We need the piece that joins a joystick's plastic base to the bracket under a game controller's panel. Take the lever's axis as datum.

Above is the bracket, 56 x 98 mm, with M4 nuts at (±20, ±42) mm. Its two feet touch your part beyond y = ±31.5 mm; between them there is 6.5 mm of height. Below is the base, 64 mm square with a flat top, which takes 2.9 mm tapping screws at (±21, 0) and (0, ±21), driven from above with heads 5.5 mm across and 2.4 mm high. A pivot socket with a 15.1 mm mouth sits at its centre, and the lever rises through it.

A player may push 100 N sideways on the ball, about 48 mm above your part. Indoor use. Quantity: 50,000 a year.

The push makes a moment of 100 N x 48 mm = 4.8 Nm. Across the narrow pair of M4 screws that is 4,800 / 40 / 2 = 60 N in each, so a flat steel plate will do, and the base screwed flat against it helps to stiffen it.

I make it from 1.5 mm zinc-coated steel, pierced and blanked in one die, then tumbled to take off the burrs. At 53 x 95 mm it stays 1.5 mm inside the bracket's edges all round.

The M4 holes are 4.5 mm, which gives 0.25 mm each way to find the nuts; the base screws get 3.2 mm holes. The closest hole edge is 3.2 mm from the plate's end, twice the thickness, so piercing won't bulge it. A 20 mm centre hole clears the socket's mouth by 2.4 mm all round and leaves the base screws' heads fully seated.

The part in CadQuery (millimetres):

```python
"""Mounting plate."""

import cadquery as cq

CORNER_R = 3
SHEET = 1.5
CLEAR_M4 = 4.5
MOUNT_W, MOUNT_L, MOUNT_HOLE, BASE_HOLE = 53, 95, 20, 3.2  # standard lever plate
MOUNT_SCREWS = [(x, y) for y in (-42, 42) for x in (-20, 20)]
BASE_SCREWS = [(21, 0), (0, 21), (-21, 0), (0, -21)]

MOUNT_HOLES = [([(0, 0)], MOUNT_HOLE), (MOUNT_SCREWS, CLEAR_M4), (BASE_SCREWS, BASE_HOLE)]

plate = (
    cq.Workplane("XY")
    .box(MOUNT_W, MOUNT_L, SHEET, centered=(True, True, False))
    .edges("|Z")
    .fillet(CORNER_R)
)
for places, d in MOUNT_HOLES:
    plate = plate.cut(cq.Workplane("XY").pushPoints(places).circle(d / 2).extrude(SHEET))

result = plate
```
